In our toy quadcopter the battery hangs under the circuit board, and this piece holds it there.

Take the board's centre as the datum. The board's underside is bare and flat over at least 20 × 12 mm. The cell's top face lies parallel to it, 0.5 mm below. That face is flat from x −8.5 to +10.5 mm and y ±5.5 mm; beyond that the pouch rounds off. The cell weighs 4 g, and a hard landing at 10 g pulls with 0.4 N. The joint is made by hand on the bench, in one press, and must not dent the pouch. 100,000 craft a year, one in each.

Double-sided foam tape sticks to both faces at once, needs no curing time, and its foam evens out the soft pouch against the hard board. It is die cut from 0.5 mm tape, which fills the gap exactly.

I make it 16 × 10 mm. Centred on the board, it stays 0.5 mm inside the flat part of the cell on three sides, so no edge hangs over the pouch's rounding and starts to peel.

The load is small: 0.4 N over 159 mm² is 2.5 kPa. Corners of 1 mm radius lift less easily than sharp ones.

The model, in build123d:

```python
"""Foam pad. Double-sided foam tape; it holds the cell under the board."""

from build123d import *

FOAM_L, FOAM_W, FOAM_T, FOAM_CORNER = 16, 10, 0.5, 1

with BuildPart() as pad:
    with BuildSketch():
        RectangleRounded(FOAM_L, FOAM_W, FOAM_CORNER)
    extrude(amount=FOAM_T)

result = pad.part
```
